4,000 of these a year, two for each steering servo. The part cushions a servo's mounting lug against taxiing vibration, up, down and sideways.

Origin: on the bracket's top face, midway between the lug's two bolts; x points away from the servo. The lug is 16 mm wide and 1.6 mm thick, underside at z = 0.8, and ends at x = 2.1. Two 4.2 mm slots at y = ±5 open toward that end. A 1.2 mm gusset stands on the lug's middle as far as x = −1. The servo's wall is at x = −4.75.

Each bolt passes through a 3.4 mm eyelet, pushed in from below, with a 5 × 0.2 mm flange. A 6 mm washer closes on its top at z = 3.0. The lug may push 18 N sideways, and tip with 15 N up at one bolt and down at the other. Outdoors, −10 to 60 °C, with some fuel and oil.

Cushioning in every direction means rubber above, below and inside the slots, and one piece can give all three. NBR stands the fuel and oil, and moulding forms the pocket.

The pocket matches the lug, with 0.8 mm of rubber over and under it. Columns of rubber stand in the pocket with 3.4 mm holes for the eyelets. They slip into the slots' open ends as the sleeve is pushed on, and leave 0.4 mm of rubber between eyelet and lug at the slot's sides.

The main body is 3.2 mm high. The washer stops at 3.0 mm and the flange takes 0.2 mm below, so the 1.6 mm of rubber is squeezed by 0.4 mm, a quarter, where the flange lies under the lug, and by 0.2 mm, an eighth, under the rest of the washer. The eyelet sets this only until it is crushed: its brass tube, 3.4 mm outside and 3.0 mm inside, has 2 mm² of section and yields at about 400 N (at 200 MPa), which a 4-40 bolt reaches at about 0.23 N m. So the bolts are tightened only until the washers meet the eyelets. The 15 N tipping load adds about 1.5 MPa on the 10 mm² where a washer overlaps the slotted lug.

A notch clears the gusset. The back edge ends 0.15 mm from the servo's wall, with a small raised lip. The foot runs 1.7 mm past the lug's end.

CAD program (build123d, mm):

```python
"""Lug sleeve. Its underside lies on z = 0, midway between the two bolts; the pocket opens toward -x. Rubber fills the lug's slots round the eyelets."""

from build123d import *

PLATE_TOP_Z = 24.2
BOLT_X = 24.5
BOLT_Y = 5
FIT = 0.05
LUG_Z, LUG_T, LUG_W, LUG_END_X, LUG_SLOT = 25, 1.6, 16, 26.6, 4.2  # inside the sleeves
GUSSET_T = 1.2
GUSSET_END_X = 23.5
SLEEVE_WALL, SLEEVE_X, SLEEVE_R = 0.8, 19.9, 1.0
SLEEVE_W = LUG_W + 2 * SLEEVE_WALL
SLEEVE_LIP = 0.5  # where it runs up to the case
SLEEVE_FOOT_X0, SLEEVE_FOOT_X1, SLEEVE_FOOT_H = 21.3, 28.3, 1.2
SLEEVE_TOP_Z = LUG_Z + LUG_T + SLEEVE_WALL
EYELET_D = 3.4
ON_FLOOR = (Align.CENTER, Align.CENTER, Align.MIN)


def level(z):
    return Plane.XY.offset(z)


def side_profile(points):
    with BuildSketch(Plane.XZ) as profile:
        Polygon(*points, align=None)
    return profile.sketch


def lug_outline(z):
    """Both lugs, with a slot for each bolt that opens toward the end."""
    with BuildSketch(level(z)) as lugs:
        RectangleRounded(2 * LUG_END_X, LUG_W, 0.5)
        with GridLocations(2 * BOLT_X + LUG_SLOT, 2 * BOLT_Y, 2, 2):
            SlotCenterToCenter(LUG_SLOT, LUG_SLOT, mode=Mode.SUBTRACT)
    return lugs.sketch


height = SLEEVE_TOP_Z - PLATE_TOP_Z
back, front = SLEEVE_X - BOLT_X, LUG_END_X + SLEEVE_WALL - BOLT_X
with BuildPart() as sleeve:
    with BuildSketch():
        with Locations(((SLEEVE_FOOT_X0 + SLEEVE_FOOT_X1) / 2 - BOLT_X, 0)):
            RectangleRounded(SLEEVE_FOOT_X1 - SLEEVE_FOOT_X0, SLEEVE_W, SLEEVE_R)
    extrude(amount=SLEEVE_FOOT_H)
    fillet(sleeve.faces().sort_by(Axis.Z)[-1].edges(), 0.6)
    with BuildSketch(level(SLEEVE_WALL)) as upper:
        with Locations(((back + front) / 2, 0)):
            Rectangle(front - back, SLEEVE_W)
        fillet(upper.vertices().group_by(Axis.X)[-1], SLEEVE_R)
    extrude(amount=height - SLEEVE_WALL)
    fillet(sleeve.faces().sort_by(Axis.Z)[-1].edges(), 0.35)
    lip = [(back, height - SLEEVE_LIP), (back + 3 * SLEEVE_LIP, height - SLEEVE_LIP / 2), (back + SLEEVE_LIP / 2, height + SLEEVE_LIP), (back, height + SLEEVE_LIP)]
    extrude(side_profile(lip), LUG_W / 2, both=True)
    # the lug's pocket, and the notch for its gusset
    with BuildSketch(level(SLEEVE_WALL)), Locations((-BOLT_X, 0)):
        add(lug_outline(0))
    extrude(amount=LUG_T, mode=Mode.SUBTRACT)
    with Locations((-BOLT_X, 0, SLEEVE_WALL + LUG_T)):
        Box(2 * GUSSET_END_X, GUSSET_T + 2 * FIT, height, align=ON_FLOOR, mode=Mode.SUBTRACT)
    with GridLocations(0, 2 * BOLT_Y, 1, 2):
        Hole(EYELET_D / 2)

result = sleeve.part
```
